The steering and suspension rods of a delivery vehicle end in ball joints, each bolted to a lever or lug. A spacer keeps the joint off that lever so that it can tilt.

- It sits on an M10 bolt, between the ball and the lever, and fills exactly 6 mm.
- The ball's flat face is 12.8 mm across, with a 10 mm bore.
- The joint's housing tilts round the ball, so nothing there may be wider than 15 mm.
- The bolt clamps the whole stack with 22 kN. The spacer must not settle, or the bolt works loose.
- It gets wet and salty.
- There are 16 on a vehicle: 3,200 a year.

So small a ring under so large a force is a question of material. The ball touches it only between 10.8 and 12.8 mm diameter, about 38 mm²; 22 kN make nearly 580 MPa there. Mild steel would yield at less than half of that. 42CrMo4, bought heat treated to 30 HRC, stands about 700, and can still be drilled and turned, so nothing has to be hardened afterwards.

The outside is 14 mm, within the room that the tilting housing leaves. The bore of 10.2 goes over the bolt with little play, to keep as much of the face as possible.

Both ends are faced to 6 mm, since the clamp force needs flat, parallel faces. A chamfer of 0.3 takes off the burrs; more would eat into the contact. Zinc plating protects it.

CAD program (CadQuery, mm):

```python
"""Link spacer."""

import cadquery as cq

LINK_LIFT = 6
SPACER_D, SPACER_BORE = 14, 10.2


def sleeve(outside, bore, length, edge=0):
    part = cq.Workplane("XY").circle(outside / 2).circle(bore / 2).extrude(length)
    if edge:
        part = part.edges("%CIRCLE").chamfer(edge)
    return part


def make_link_spacer():
    return sleeve(SPACER_D, SPACER_BORE, LINK_LIFT, 0.3)


result = make_link_spacer()
```
